Slowly turning light rings on a toy are driven by a worm; this is that worm. Origin: the height of the wheel's axis, on the worm's own vertical axis; sizes in mm.

The wheel is acetal with 30 straight teeth, module 0.5 and 3 wide, and its axis passes 10.5 away at a right angle. It must turn once for 30 turns of the worm. At assembly it comes down from above and rolls along the worm into place.

The worm's shaft has a knurled end 2 across, and 2.2 over the knurl's crests, from −4.5 to +4.5, above a shoulder 2.8 across. A fixed bearing boss ends at −4.8.

The worm runs at about 875 rpm in grease. A clutch behind the wheel slips at 16 N mm, which puts 16 / 7.5 = 2.1 N along the worm.

Thirty turns to one on 30 teeth calls for a single start with a lead of 1.57 mm. The wheel's pitch radius is 7.5 mm, which leaves a pitch diameter of 6 mm for the worm. The lead angle is then atan(1.57 / (π x 6)) = 4.8 degrees, small enough to mesh with straight teeth.

The thread is 7 mm over its tips and 4.75 mm at the root. That leaves 1.4 mm of nylon round the 1.95 mm bore, which is pressed on the knurl until the worm meets the shoulder. It is 9 mm long, fills the shaft's end and stays 0.3 mm above the bearing boss. Both ends of the thread taper down to the root, and the upper one leads the wheel in.

Nylon suits the acetal wheel. The mould parts through the worm's axis, so the thread needs no unscrewing, and a slide forms the bore.

The model, in CadQuery:

```python
"""Worm. One right-hand start; its groove crosses +x at z = 0."""

import math
import cadquery as cq

SIDES = (1, -1)
MODULE, BACKLASH, PRESSURE = 0.5, 0.05, math.radians(20)
WORM_D, WORM_L, WORM_LEAD = 6, 9, math.pi * MODULE
SHAFT_D = 2
PRESS = 0.05


def turned(points):
    """A profile of (radius, height) revolved about z."""
    return cq.Workplane("XZ").polyline(points).close().revolve(360, (0, 0, 0), (0, 1, 0))


def hub_bore(d, low, high, lead=0.2):
    """A through bore with a lead-in at low and at high. The worm's bore is cut to 1 mm above its top, so only its lower end has one."""
    return turned([(0, low), (d / 2 + lead, low), (d / 2, low + lead), (d / 2, high - lead), (d / 2 + lead, high), (0, high)])


def fine_helix(pitch, height, radius, factor=1000):
    """A helix drawn large and scaled down, so that its approximation error shrinks with it."""
    return cq.Wire.makeHelix(factor * pitch, factor * height, factor * radius).scale(1 / factor)


tip, root, half = WORM_D / 2 + MODULE, WORM_D / 2 - 1.25 * MODULE, WORM_L / 2
wide = lambda r: WORM_LEAD / 4 + BACKLASH / 2 + (r - WORM_D / 2) * math.tan(PRESSURE)
section = [(r, s * wide(r)) for s in SIDES for r in (root, tip + 0.2)[::s]]
helix = fine_helix(WORM_LEAD, WORM_LEAD, WORM_D / 2)
groove = cq.Workplane("XZ").polyline(section).close().sweep(helix, isFrenet=True, transition="transformed", clean=False)

worm = turned([(0, -half), (root - 0.1, -half), (root - 0.1, 0.4 - half), (tip, 1.1 - half), (tip, half - 1.1), (root - 0.1, half - 0.4), (root - 0.1, half), (0, half)])
for k in range(-3, 3):
    worm = worm.cut(groove.translate((0, 0, k * WORM_LEAD)))
worm = worm.cut(hub_bore(SHAFT_D - PRESS, -half, half + 1))

result = worm
```
